- Floor plate of a 500 g sumo robot; everything stands on it.
- Datum: x from the middle, y back from the robot's front edge, z up from the floor. Parts stand at z 3.
- M2.5 screws from below, at x/y: ramp block ±26/11, ±44/15; side walls ±43.5/27, 43.5/57, −43.5/49; sensors −4/39.3, 18.6/40.2, −25.6/44.2, 43.5/49, −43.5/57; motor clamps ±24/77.9, ±24/84.7.
- Floor sensors look down at ±36/13.3; their M2 screws enter from above at ±36/20.8.
- A 45 × 21 battery leaves downward at 0/61.2, with two 1.5 thick leads side by side from the middle of its rear face. Its hatch lies flush, with screws at ±27.5/59.5.
- Wheels: 33 diameter, axle at y 82.7, z 16.5; inner faces at x ±29.5.
- Each clamp brings 0.29 N m at stall.
- With the front lifted 15, the tyres must still touch.
- Up to 100 g, as low as possible, for grip.
- 200 a year.

The plate should be heavy, low and flat, so it is 2 mm mild steel. It weighs about 90 g and leaves 1 mm to the floor. A laser cuts outline, sensor windows and battery opening in one go; the screw holes are then countersunk from below, so that nothing hangs under the plate. The M2 holes are tapped in the steel. Powder coat keeps rust off.

Between the wheels the plate narrows to 57 mm, which leaves 1 mm to each. It ends 6 mm behind the axle: the rear corner then meets the floor only at 14° of tilt, with the front about 20 mm up.

The opening is 46 × 22, half a millimetre clear of the battery all round, with ears for the hatch's screws. Beside its rear end two strips 5.5 mm wide remain. From the stall torque of both motors they see at most 580 N mm / 7.3 mm³ = 79 MPa, a third of the yield. A notch in the opening's rear edge, 6 wide and 2.5 deep, lets the battery's leads past the plate, and a fingernail lift the hatch.

CAD program (FreeCAD, mm):

```python
"""Base."""

import FreeCAD as App
import Part
from FreeCAD import Vector


def both(*points):
    """Each point on the left and on the right."""
    return [(side * x, *rest) for x, *rest in points for side in SIDES]


SIDES = (-1, 1)
WIDTH = 97
LENGTH = 99.5  # half a millimetre inside the class gauge
FLOOR_GAP = 1
BASE_T = 2
M25_CLEAR = 2.9
M2 = 2
SINK_D = 5.6  # ISO 10642 head
BLADE_PITCH = 26
SEAT_FRONT = 6
SEAT_INNER = both((BLADE_PITCH, 11))
SEAT_OUTER = both((44, 15))
CORNER_R = 1
WALL_SCREW_X, WALL_SCREW_Y = 43.5, 27
TYRE_D = 33
TYRE_GROWTH = 0.3
HUB_W = 20
TRACK = 79
AXLE_Y = LENGTH - TYRE_D / 2 - TYRE_GROWTH
ARCH_R = TYRE_D / 2 + TYRE_GROWTH + 0.9
GEARBOX_L = 13
SHAFT_L = 8
MOTOR_X = TRACK / 2 + HUB_W / 2 - SHAFT_L  # the gearbox's face
TAIL = MOTOR_X - GEARBOX_L  # half the width between the wheels
CLAMP_L = 9
CLAMP_FEET = (-4.8, 2)
CLAMP_X = TAIL - CLAMP_L / 2
CLAMP_HOLES = both(*[(CLAMP_X, AXLE_Y + y) for y in CLAMP_FEET])
BASE_END = AXLE_Y + 6  # the tyres keep the floor until the edge is lifted 20
BASE_SHOULDER = 71  # where the base narrows between the tyres
CASE_SCREW = (-4, 4.8)
SENSOR_Z, SENSOR_Y = 9, 34.5
DIAGONAL, DIAGONAL_TURN = (24.5, 38), 30  # far enough forward for the outer eye's beam to clear the window in the robot's cover
FLANK_Y = 53


def sensor_at(x, y, turn=0):
    return App.Placement(Vector(x, y, SENSOR_Z), App.Rotation(Vector(0, 0, 1), turn))


FRONT_SENSORS = [sensor_at(0, SENSOR_Y), *[sensor_at(side * DIAGONAL[0], DIAGONAL[1], side * DIAGONAL_TURN) for side in SIDES]]
FLANK_SENSORS = [sensor_at(side * (WALL_SCREW_X + CASE_SCREW[1]), FLANK_Y, side * 90) for side in SIDES]
SENSORS = FRONT_SENSORS + FLANK_SENSORS
SENSOR_HOLES = [tuple(at.multVec(Vector(*CASE_SCREW, 0)))[:2] for at in SENSORS]
WALL_HOLES = both((WALL_SCREW_X, WALL_SCREW_Y)) + [(-x, y) for x, y in SENSOR_HOLES[3:]]
EDGE_AT = (36, 18.6)
EDGE_EYE_Y = -5.3  # 13.3 behind the blade's edge, which is still 10 inside the rim when the ring's 25 wide border is seen
EDGE_HOLE_Y = 2.2
EDGE_WINDOW = (6.4, 5)
EDGE_HOLES = both((EDGE_AT[0], EDGE_AT[1] + EDGE_HOLE_Y))
BATTERY, BATTERY_PLAY, BATTERY_Y = (45, 21, 24), 0.5, 61.2
BAY = (BATTERY[0] + 2 * BATTERY_PLAY, BATTERY[1] + 2 * BATTERY_PLAY)
BAY_BACK = BATTERY_Y + BAY[1] / 2
BAY_NOTCH = (6, 2.5)
HATCH_EAR, HATCH_HOLES = 9, both((27.5, 59.5))

BASE_SUNK = SEAT_INNER + SEAT_OUTER + SENSOR_HOLES + WALL_HOLES + CLAMP_HOLES


def upright_edges(shape):
    return [e for e in shape.Edges if e.BoundBox.ZLength > BASE_T / 2]


def rounded_block(x, y, width, length):
    """A block as thick as the base, centred on x, y."""
    block = Part.makeBox(width, length, BASE_T, Vector(x - width / 2, y - length / 2, FLOOR_GAP))
    return block.makeFillet(CORNER_R, upright_edges(block))


def slot_block(x, y, width):
    """A round-ended block as thick as the base, its ends centred on -x and x."""
    r = width / 2
    z = FLOOR_GAP
    wire = Part.Wire([
        Part.LineSegment(Vector(-x, y - r, z), Vector(x, y - r, z)).toShape(),
        Part.Arc(Vector(x, y - r, z), Vector(x + r, y, z), Vector(x, y + r, z)).toShape(),
        Part.LineSegment(Vector(x, y + r, z), Vector(-x, y + r, z)).toShape(),
        Part.Arc(Vector(-x, y + r, z), Vector(-x - r, y, z), Vector(-x, y - r, z)).toShape(),
    ])
    return Part.Face(wire).extrude(Vector(0, 0, BASE_T))


def sunk_hole(x, y):
    """A screw hole, countersunk from below."""
    sink = (SINK_D - M25_CLEAR) / 2  # 90 degree head
    head = Part.makeCone(SINK_D / 2, M25_CLEAR / 2, sink, Vector(x, y, FLOOR_GAP))
    shank = Part.makeCylinder(M25_CLEAR / 2, BASE_T - sink, Vector(x, y, FLOOR_GAP + sink))
    return head.fuse(shank)


def base_plate():
    """The base as the laser cuts it."""
    half = [(WIDTH / 2, SEAT_FRONT), (WIDTH / 2, AXLE_Y - ARCH_R), (TAIL, BASE_SHOULDER), (TAIL, BASE_END)]
    points = [Vector(x, y, FLOOR_GAP) for x, y in half + [(-x, y) for x, y in reversed(half)]]
    plate = Part.Face(Part.makePolygon(points + points[:1])).extrude(Vector(0, 0, BASE_T))
    plate = plate.makeFillet(CORNER_R, [e for e in upright_edges(plate) if e.CenterOfMass.y > SEAT_FRONT + 1])
    for x, y in both((EDGE_AT[0], EDGE_AT[1] + EDGE_EYE_Y)):  # the edge sensors look through these
        plate = plate.cut(rounded_block(x, y, *EDGE_WINDOW))
    # the hatch
    plate = plate.cut(rounded_block(0, BATTERY_Y, *BAY))
    plate = plate.cut(slot_block(*HATCH_HOLES[1], HATCH_EAR))
    # the battery's leads pass here, and a fingernail lifts the hatch
    return plate.cut(rounded_block(0, BAY_BACK, BAY_NOTCH[0], 2 * BAY_NOTCH[1]))


base = base_plate()
for x, y in BASE_SUNK:
    base = base.cut(sunk_hole(x, y))
for x, y in EDGE_HOLES:  # tapped M2
    base = base.cut(Part.makeCylinder(M2 / 2, BASE_T, Vector(x, y, FLOOR_GAP)))

result = base.removeSplitter()
Part.show(result)
```
